Switchgear sits on a steel plate, 2 mm thick, at the back of a control box. Four of these parts, one at each corner, hold the plate off the box's back. That makes 1,600 a year.

Each goes over an M6 stud that stands 18.5 mm out of the box's back. The plate follows, then a nut 5.2 mm high, which has to be fully on the thread. Screws that hold rails to the plate come through it by up to 6.5 mm and mustn't touch the box. Plate and gear weigh about 6 kg and hang on a vertical back, so the nuts have to clamp everything firmly. The box is indoors, and may reach 60 °C.

The length has a lower and an upper limit. The screw tips need more than 6.5 mm. The stud allows 18.5 - 2 - 5.2 = 11.3 mm at most. I take 10 mm, which leaves 3.5 mm behind the tips and 1.3 mm of stud past the nut.

It has to stay hard under the nut, warm or cold, so it is metal. Aluminium tube of 12 x 8 mm does it, sawn to length and tumbled to take off the burrs. The saw leaves two square ends, and nothing more is needed.

The 8 mm bore passes over the M6 stud with 1 mm to spare all round. The ring's 63 mm² carry the clamping force; the friction it makes holds the plate's weight.

CAD program (build123d, mm):

```python
"""Plate spacer."""

from build123d import *

CUT = Mode.SUBTRACT
SPACER_TUBE = (12, 8)
GEAR_GAP = 10


def prism(sketch, plane, start, end, mode=Mode.ADD):
    extrude(plane.offset(start) * sketch, end - start, dir=plane.z_dir, mode=mode)


def circles(d, spots=((0, 0),), bore=0):
    with BuildSketch() as sketch:
        with Locations(*[s[:2] for s in spots]):
            Circle(d / 2)
            if bore:
                Circle(bore / 2, mode=CUT)
    return sketch.sketch


def disc(d, start, end, plane=Plane.XY, bore=0, mode=Mode.ADD):
    prism(circles(d, bore=bore), plane, start, end, mode)


def ring(d, bore, length):
    with BuildPart() as p:
        disc(d, 0, length, bore=bore)
    return p.part


result = ring(*SPACER_TUBE, GEAR_GAP)
```
